A robot's underwater leg pivots, 120 of them a year, each need an end piece that closes an M3 screw of stainless steel 316 and also serves as a running face. Its flat side is drawn up against the end of a sleeve of the same steel, 5 mm outside, and 0.1 mm beneath it turns a plastic eye 13 mm across with an 8.4 mm opening, which must neither slip off nor tilt under a bar load of 220 N that acts 6 mm out of line. The screw's end reaches 4.9 mm past the sleeve, and a technician must be able to tighten the piece with a hand tool from the side.

An ordinary M3 nut is 5.5 mm across and passes through the eye's 8.4 mm opening, so the eye could slip off over it. The end piece therefore has to be as wide as the eye: 13 mm. That gives a running ring from 8.4 to 13 mm, and the tilt of 220 × 6 = 1320 N mm is met as far out as the eye allows.

It is turned from bar of stainless steel 316, like the screw and sleeve. Bare aluminium would be quicker to cut, and the piece would weigh 1.3 g instead of 4 g. Aluminium doesn't rust, but under water it corrodes where it touches the stainless screw and sleeve, and the thread could give way. The 24 pieces on a robot weigh about 60 g more in steel, so the designer of its copper trim slug, 33 mm across, is asked to make that 8 mm shorter. The end piece is 4 mm thick, so the M3 thread has eight turns and the screw comes through by 0.9 mm.

Two flats 12 mm apart are milled into the outer 2 mm for a thin spanner. The inner 2 mm stay round, so the running face keeps its full width. The outer rim has a small bevel. As the eye rubs on it at every stroke, the thread needs threadlocker. Put on wet, this also helps to keep the two stainless threads from seizing as they are tightened.

CAD program (build123d, mm):

```python
"""Washer nut. Its face, at z = 0, seats on the steel sleeve, and runs on the eye. It is drawn up with a spanner, on threadlocker.
Stainless steel 316, like the screw and sleeve: aluminium would corrode against them under water."""

from build123d import *

LEAD_IN = 0.3
EYE_D = 13
PIVOT_D = 3
NUT_T, NUT_FLATS, NUT_FLATS_T = 4, 12, 2  # two flats for a spanner


def half_section(*corners):
    """Half of a round piece's section, from (radius, z) corners."""
    with BuildSketch(Plane.XZ) as section:
        Polygon(*corners, align=None)
    return section.sketch


with BuildPart() as nut:
    revolve(half_section((PIVOT_D / 2, 0), (EYE_D / 2, 0), (EYE_D / 2, NUT_T - LEAD_IN), (EYE_D / 2 - LEAD_IN, NUT_T), (PIVOT_D / 2, NUT_T)), Axis.Z)
    with BuildSketch(Plane.XY.offset(NUT_T)):
        Circle(EYE_D)
        Rectangle(2 * EYE_D, NUT_FLATS, mode=Mode.SUBTRACT)
    extrude(amount=-NUT_FLATS_T, mode=Mode.SUBTRACT)

result = nut.part
```
